In a wire cutter, a carbide insert on a slide passes under a fixed one. This part lies under the moving insert and sets the gap between their edges.

Take the centre of the insert's M6 screw as datum.

- Slide's seat: flat, ending 9.07 mm ahead of the screw. A wall stands 9.43 mm behind it. Along the wall's foot runs a relief groove, 4.76 mm wide and 0.8 mm deep, and the shim's rear end overhangs it.
- Insert: 19.05 mm square, clamped down by the screw and bearing against that wall. Nothing may hold it off the wall.
- Space to fill: 0.3 mm nominal. The pieces around it vary by 0.05 mm either way.
- The edge gap is only 0.04 mm at its smallest, so it must be set to within about 0.015 mm.
- The gap is set again, on the station, with each new insert.
- One is fitted in each of 1,200 cutters a year.

No single thickness can cover 0.05 mm of variation either way and still set the gap to 0.015 mm. The answer is a set: 0.25 to 0.35 mm in steps of 0.025 mm, from which the fitter picks. The worst error is then half a step, 0.0125 mm, before the strip's own tolerance.

Precision strip of 301 spring steel already has the accurate thickness, so only the outline is cut. A laser does that from one program for every thickness, and the pieces are tumbled to take off burrs that would falsify the gap.

The outline is 19.05 mm wide and 18.4 mm long. Nominally it ends flush with the front of the seat and 0.1 mm short of the wall. It lies wholly under the insert, so it can't hold the insert off that wall. The screw passes through a 6.6 mm hole and locates the shim; the wall keeps it square.

The part in CadQuery (millimetres):

```python
"""Insert shim. The screw locates it and the slide's lug keeps it square."""

import cadquery as cq

M6_CLEAR = 6.6
INSERT_W = 19.05
DRAW_IN = 0.1
SHIM_T, SHIM_GAP, SHIM_R = 0.3, 0.1, 1  # under the moving insert; picked from 0.25 to 0.35, in steps of 0.025, to set the edges' smallest gap to 0.04
SLIDE_L = 34.5
LUG_L = 16
MOVING_INSERT_X = -LUG_L - INSERT_W / 2
MOVING_SCREW_X = MOVING_INSERT_X + DRAW_IN

rear, front = -LUG_L - SHIM_GAP - MOVING_SCREW_X, -SLIDE_L - MOVING_SCREW_X

result = (
    cq.Workplane("XY")
    .moveTo((rear + front) / 2, 0)
    .rect(rear - front, INSERT_W)
    .extrude(SHIM_T)
    .edges("|Z")
    .fillet(SHIM_R)
    .faces(">Z")
    .workplane(origin=(0, 0, 0))
    .hole(M6_CLEAR)
)
```
